Design the arm that carries one rotor of a folding drone and swings 120° about an upright hinge; 60,000 a year, used dry. From the hinge axis at the knuckle's underside, with y along the arm, the frame bears on the knuckle at z 8.8 over an 8.8 mm pad, cut away on the body side from 3 mm off the axis so that leads can rise there, and stops the folded arm at x −5.65, while from below come a 2.5 mm pin, a 7.4 mm seat up to z 1.55, a 7.4 mm cam with flats 6 mm apart that turns with the arm and slides from z 2.0 to 3.9, and a 4.7 mm spring, 5.2 mm long from z 2.8, pushing up with 24 N, and with 33 N while the cam is lifted. The motor's base (three M1.6 screws on a 12 mm circle) sits at (5.6, 70.4, −0.6), leans 3° toward −x and 2.5° toward +y, and lifts 1.3 N; its three 0.7 mm leads leave over the knuckle's body side, and a lid is held from below by 1.4 mm thread-forming screws at (1.4, 17), (1.4, 34) and (10.5, 73.4).

Leads must lie inside and a lid closes the underside, so the arm is a channel open below, moulded in PC-ABS with 1.2 mm walls.

Thrust bends its root with 1.3 N × 63 mm = 82 N mm, only about 2 MPa. The bar can therefore taper from 8.8 mm high at the hinge to 5 mm near the motor, which also gives the blades room above it.

The motor sits 2.2 mm deep in a round pod, on a 1.2 mm floor that follows its lean.

The knuckle is 10 mm across. Its stepped bore has flats that turn the cam, and a 0.8 mm end wall takes the spring. A groove 0.85 mm wide and 4 mm deep in the top face leads the three wires round the bore, one above the other, to the body side.

A small rib at y 30 meets the frame when the arm is folded. Bosses with 1.1 mm holes take the lid's screws.

The part in CadQuery (millimetres):

```python
"""Right rear arm."""

import math
import cadquery as cq

WALL, ARM_WALL = 1.0, 1.2
DRAFT, DEEP_DRAFT = 1.0, 0.6
PILOT = 1.1
HULL_X = 20.5
KNUCKLE_R = 5.0
KNUCKLE_H = 8.8
PLAY = 0.2
FRONT_HINGE = (26, -17, 32.6)
ARM_INNER = -3.5
REAR_BAR = [(0, 0, 8.7, 8.8), (7, 0, 8.2, 8.8), (35, 0, 5.8, 7.0), (53, 0, 4.4, 5.0), (61, -4.2, 1.0, 1.1), (69, -4.2, 1.0, 1.1)]
REAR_POD = (5.5, 70.5, -5.1, 1.6)  # from the hinge: x, y, bottom, top
POD_R, POD_DRAFT = 9.1, 2.5
LEAN_IN, LEAN_FORWARD = 3.0, 2.5  # of the rotor axes, folded
STRIP_T, STRIP_SCREWS, BUMPER_Y = 1.0, (17, 34), 30
GROOVE_R, GROOVE_W, GROOVE_DEPTH, LEAD_BEND = 3.65, 0.85, 4.0, 2.4  # the leads' way round the knuckle, in the face that lies against the frame
GROOVE_FROM, GROOVE_TO = 125, 260  # degrees from the arm's outer side
LEAD_WINDOW = (-2.0, -0.4, 5.0, 9.4)  # lets the motor's plug out through the rear arm's roof
PIN_D = 2.5
KNUCKLE_FLOOR = 0.8
CAM_D = 7.4
CAM_FLATS = 6.0
CAM_T = 1.4
SEAT_TOP = 1.55
TOOTH = 0.95
CAM_LIFT = 0.5  # the cam's rise as the arm leaves either stop
CAM_Z = SEAT_TOP + TOOTH - CAM_LIFT
SPRING_D = 4.7
MOTOR_SUNK = 2.2
MOTOR_CIRCLE = 12.0
POD_FLOOR = 1.2
MOTOR_HOLES = (90, 210, 330)


def slope(degrees):
    return math.tan(math.radians(degrees))


def polar(radius, degrees, centre=(0, 0)):
    return centre[0] + radius * math.cos(math.radians(degrees)), centre[1] + radius * math.sin(math.radians(degrees))


def between(table, x, column=1):
    """Reads a table of rows at x, along straight lines."""
    a, b = next(((a, b) for a, b in zip(table, table[1:]) if x <= b[0]), table[-2:])
    return a[column] + (b[column] - a[column]) * (x - a[0]) / (b[0] - a[0])


def rectangle(x0, x1, y0, y1, r=0):
    return [(x0, y0, r), (x1, y0, r), (x1, y1, r), (x0, y1, r)]


def outline(corners, z, inset=0.0):
    """A closed wire through counterclockwise corners (x, y) or (x, y, radius), moved in by inset."""
    points = [cq.Vector(c[0], c[1], z) for c in corners]
    ways = [(b - a).normalized() for a, b in zip(points, points[1:] + points[:1])]
    ends = []
    for k, corner in enumerate(corners):
        u, v = ways[k - 1], ways[k]
        p = points[k] + cq.Vector(0, 0, 1).cross(u + v) * (inset / (1 + u.dot(v)))
        run = (corner[2] - inset) * math.tan(u.getAngle(v) / 2) if any(corner[2:]) else 0
        ends.append((p - u * run, p + v * run, u, run))
    edges = []
    for (start, end, way, run), after in zip(ends, ends[1:] + ends[:1]):
        if run:
            edges.append(cq.Edge.makeTangentArc(start, way, end))
        edges.append(cq.Edge.makeLine(end, after[0]))
    return cq.Wire.assembleEdges(edges)


def loft(*wires):
    return cq.Workplane(obj=cq.Solid.makeLoft(list(wires), True))


def drafted(corners, z0, z1, inset=0.0, draft=DRAFT):
    """A prism that has its size at z0 and narrows toward z1."""
    return loft(outline(corners, z0, inset), outline(corners, z1, inset + abs(z1 - z0) * slope(draft)))


def rod(x, y, *levels):
    """A round solid through levels (z, diameter)."""
    profile = [(0, levels[0][0]), *((d / 2, z) for z, d in levels), (0, levels[-1][0])]
    return cq.Workplane("XZ", origin=(x, y, 0)).polyline(profile).close().revolve(360, (0, 0, 0), (0, 1, 0))


def pilot_hole(x, y, mouth, end):
    """The cored hole of a thread-forming screw, with its lead-in."""
    return rod(x, y, (mouth - 0.05, PILOT + 0.4), (mouth + 0.15, PILOT + 0.04), (end, PILOT - 0.04))


def seated(body):
    """Moves a body to where the motor's base stands in the arm."""
    x, y, _, top = REAR_POD
    seat = (
        cq.Location((x, y, top))
        * cq.Location((0, 0, 0), (1, 0, 0), -LEAN_FORWARD)
        * cq.Location((0, 0, 0), (0, 1, 0), -LEAN_IN)
        * cq.Location((0, 0, -MOTOR_SUNK))
    )
    return cq.Workplane(obj=body.val().moved(seat))


def bar(inset=0.0, start=0.0):
    """The arm's bar; inset gives the channel, open below."""
    sections = []
    for y in [start, *(r[0] for r in REAR_BAR if r[0] > start + 1)]:
        low, outer, inner = (between(REAR_BAR, y, k) for k in (1, 2, 3))
        low, outer, inner = low - 1.5 - 3 * inset, outer - inset, inner - 1.05 * inset
        corners = []
        for side, z in ((1, low), (1, outer), (-1, inner), (-1, low)):
            x = (KNUCKLE_R if side > 0 else ARM_INNER) - side * (inset + z * slope(DRAFT))
            corners.append(cq.Vector(x, y, z))
        sections.append(cq.Wire.makePolygon(corners, close=True))
    return loft(*sections)


def pod(inset=0.0):
    """The motor's pod, a cone that widens downward."""
    x, y, low, top = REAR_POD
    root, tip = low - 3 * inset, top + 2
    d = 2 * (POD_R - inset) - 4 * slope(POD_DRAFT)
    return rod(x, y, (root, d + 2 * (tip - root) * slope(POD_DRAFT)), (tip, d))


def underside():
    """All that lies under the arm's lower edge, with the pod's lower rim."""
    low = REAR_POD[2]
    line = [(-30, 0), *((r[0], r[1]) for r in REAR_BAR[1:-1]), (REAR_BAR[-2][0] + 1.2, low), (100, low)]
    return cq.Workplane("YZ").polyline([(-30, -50), *line, (100, -50)]).close().extrude(40, both=True)


def lead_opening():
    """The opening from the channel into the pod."""
    x, y, low, top = REAR_POD
    inner, outer = ARM_INNER + ARM_WALL, KNUCKLE_R - ARM_WALL
    plan = [(inner, y - 10.2), (outer, y - 10.2), (outer, y - 8.2), (x + 0.8, y - 6.8), (x + 0.8, y - 4.3), (x - 2.6, y - 4.3), (inner, y - 7.5)]
    return drafted(plan, low - 2, top - 1.8, -0.12, 0.5)


def groove_plan(z, half):
    """The leads' way round the knuckle. It ends at the knuckle's back, which always faces the body."""
    entry = polar(GROOVE_R + LEAD_BEND, GROOVE_FROM)
    leave = GROOVE_FROM - 180

    def side(aside):
        bend = [polar(LEAD_BEND - aside, a, entry) for a in (20, (20 + leave) / 2, leave)]
        return bend + [polar(GROOVE_R + aside, a) for a in ((GROOVE_FROM + GROOVE_TO) / 2, GROOVE_TO)]

    a, b = side(half), side(-half)
    return (
        cq.Workplane("XY", origin=(0, 0, z))
        .moveTo(*a[0])
        .threePointArc(a[1], a[2])
        .threePointArc(a[3], a[4])
        .lineTo(*b[4])
        .threePointArc(b[3], b[2])
        .threePointArc(b[1], b[0])
        .close()
        .val()
    )


def cam_outline(z, grow=0.0, lead=0.0):
    """The round with two flats by which the arm turns its cam."""
    r, x = CAM_D / 2 + grow, CAM_FLATS / 2 + grow + lead
    y = math.sqrt(r * r - x * x)
    return (
        cq.Workplane("XY", origin=(0, 0, z))
        .moveTo(x, y)
        .threePointArc((0, r), (-x, y))
        .lineTo(-x, -y)
        .threePointArc((0, -r), (x, -y))
        .close()
        .val()
    )


x, y, low, top = REAR_POD

above_seat = cq.Workplane("XY", origin=(0, 0, MOTOR_SUNK)).box(40, 40, 20 - MOTOR_SUNK, centered=(True, True, False))
below_floor = cq.Workplane("XY", origin=(0, 0, -20)).box(40, 40, 20 - POD_FLOOR, centered=(True, True, False))

knuckle = rod(0, 0, (0, 2 * KNUCKLE_R - 0.02), (KNUCKLE_H - 0.15, 2 * KNUCKLE_R - 0.2), (KNUCKLE_H, 2 * KNUCKLE_R - 0.45))
flank = HULL_X - FRONT_HINGE[0] - 0.08
edge = between(REAR_BAR, BUMPER_Y)
folded_stop = drafted(rectangle(flank, ARM_INNER + 0.6, BUMPER_Y - 0.8, BUMPER_Y + 0.8), edge - 0.3, edge + 2.5)

arm = bar().union(knuckle).union(pod().cut(seated(above_seat))).union(folded_stop).cut(underside())

# Channel, motor seat and hinge bore
channel = bar(ARM_WALL, KNUCKLE_R + 0.2).intersect(drafted(rectangle(-9, 9, KNUCKLE_R + 0.2, y - 9.4), -9, 15))
motor_room = rod(0, 0, (0, 2 * POD_R - 2.3), (MOTOR_SUNK + 0.2, 2 * POD_R - 1.85), (6, 2 * POD_R + 0.2))
arm = (
    arm.cut(channel)
    .cut(pod(WALL).intersect(seated(below_floor)))
    .cut(seated(motor_room))
    .cut(lead_opening())
)

# x, y and the height at which strip and arm meet
for sx, sy in [(1.4, s) for s in STRIP_SCREWS]:
    sz = between(REAR_BAR, sy) + STRIP_T + 0.8
    boss = [(sx - 1.5, sy - 1.5, 1.2), (KNUCKLE_R, sy - 1.5), (KNUCKLE_R, sy + 1.5), (sx - 1.5, sy + 1.5, 1.2)]
    arm = arm.union(drafted(boss, sz, 14, 0, -DRAFT).intersect(bar(ARM_WALL / 2, KNUCKLE_R)))
    arm = arm.cut(pilot_hole(sx, sy, sz, sz + 3.5))

sx, sy = polar(5.8, 30, (x, y))
sz = low + STRIP_T + 0.8
arm = arm.union(rod(sx, sy, (sz, 3.1), (top - MOTOR_SUNK - 0.6, 3.2), (top - 0.5, 3.1)))
arm = arm.cut(pilot_hole(sx, sy, sz, sz + 3.5))

for a in MOTOR_HOLES:
    hole = rod(*polar(MOTOR_CIRCLE / 2, a), (-POD_FLOOR - 3, 4.1), (-POD_FLOOR, 3.5), (-POD_FLOOR, 2.0), (0.2, 1.75))
    arm = arm.cut(seated(hole))

# For seat, cam, spring and pin, each with its lead-in
step, floor, spring = CAM_Z + CAM_T + CAM_LIFT + 0.15, KNUCKLE_H - KNUCKLE_FLOOR, SPRING_D + PLAY
arm = (
    arm.cut(rod(0, 0, (-0.05, CAM_D + 0.7), (0.25, CAM_D + 0.25), (SEAT_TOP + 0.05, CAM_D + 0.22)))
    .cut(loft(cam_outline(SEAT_TOP, 0.1, 0.35), cam_outline(CAM_Z + 0.1, 0.1), cam_outline(step, 0.08)))
    .cut(
        rod(
            0, 0,
            (step - 0.05, spring + 0.6), (step + 0.25, spring + 0.06), (floor, spring),
            (floor, PIN_D + 0.6), (floor + 0.2, PIN_D + PLAY), (KNUCKLE_H + 1, PIN_D + PLAY),
        )
    )
)

# The groove in which the leads lie one above the other, on top of the knuckle
groove_floor, mouth = KNUCKLE_H - GROOVE_DEPTH, KNUCKLE_H + 0.5
groove = loft(
    groove_plan(groove_floor, GROOVE_W / 2),
    groove_plan(mouth, GROOVE_W / 2 + (GROOVE_DEPTH + 0.5) * slope(DEEP_DRAFT)),
)
window = drafted(rectangle(*LEAD_WINDOW, 0.4), groove_floor + 0.2, mouth, 0, -DEEP_DRAFT)

result = arm.cut(groove).cut(window)
```
